A radial lip seal closes the input of a gearbox. This part gives it a surface to run on, and turns with a coupling at up to 3,000 rpm. Datum: the side face of the ball bearing next to it, positive towards the motor.

- Coupling journal: 30 mm k5, free from 0 to 13.
- Bearing: inner ring up to 35 mm across, outer ring from 41.5 mm. The part keeps the inner ring against its shoulder.
- Snap ring in the housing, from 0 to 1.5, about 42 mm inside when squeezed. It is fitted after this part and must pass over it.
- Lip seal 40 x 52 x 7 (DIN 3760), from 6 to 13, lip at 8. It is pushed on from the motor side.
- No oil may pass along the journal. Some grit is likely.
- The seal will be replaced in service; this part should not need to be.
- 600 a year.

The seal needs a 40 mm track and the bearing only a 30 mm journal. A shaft with both diameters in one would block the bearing, which goes on from the same side. Hence a separate sleeve, pressed on after it.

The track is 40 mm from 5 to 9.5 mm, so the lip at 8 mm runs well inside it. Towards the motor it tapers to 36.8 mm over 3.5 mm, about 25 degrees, so a new seal slides on without folding its lip.

Next to the bearing the sleeve drops to 34 mm. There it touches only the inner ring and stays clear of the outer one. At 40 mm its largest diameter also lets the snap ring pass.

The lip runs at π x 0.04 x 50 = 6.3 m/s, and grit bedded in it would score soft steel. So the sleeve is 16MnCr5, turned from bar, carburised, and ground on track and bore. An interference of 0.04 mm holds it and shuts the oil path along the journal.

The model, in build123d:

```python
"""Seal sleeve. Its z = 0 is the end towards the motor; z runs towards the bearing, whose side face, the brief's datum, is at z = 13.

LIP_AT and BALL_AT are counted from a face of the gearbox; only their difference, the sleeve's length, matters here.
"""

from build123d import *

LIP_AT = 13
BALL_BORE = 30
BALL_AT = 26
SLEEVE_D, SLEEVE_L, ABUT_D = 40, BALL_AT - LIP_AT, 34
LEAD_D, LEAD_L = 36.8, 3.5  # DIN 3760 lead-in for the lip
BALL_SEAT = BALL_BORE + 0.01
PRESS = 0.04


def C(size):
    return chamfer, size


def R(size):
    return fillet, size


SLEEVE = [(BALL_SEAT - PRESS, 0), (LEAD_D, 0), (SLEEVE_D, LEAD_L), (SLEEVE_D, 8), (ABUT_D, 8, R(1)), (ABUT_D, SLEEVE_L),
          (BALL_SEAT - PRESS, SLEEVE_L, C(0.5))]


def section(corners):
    """Half section of a turned piece."""
    with BuildSketch() as half:
        Polygon(*[(d / 2, z) for d, z, *_ in corners], align=None)
        for d, z, *edge in corners:
            for dress, size in edge:
                dress(half.vertices().sort_by_distance((d / 2, z, 0))[0], size)
    return Plane.XZ * half.sketch


corners = SLEEVE

with BuildPart() as piece:
    revolve(section(corners), Axis.Z)

result = piece.part
```
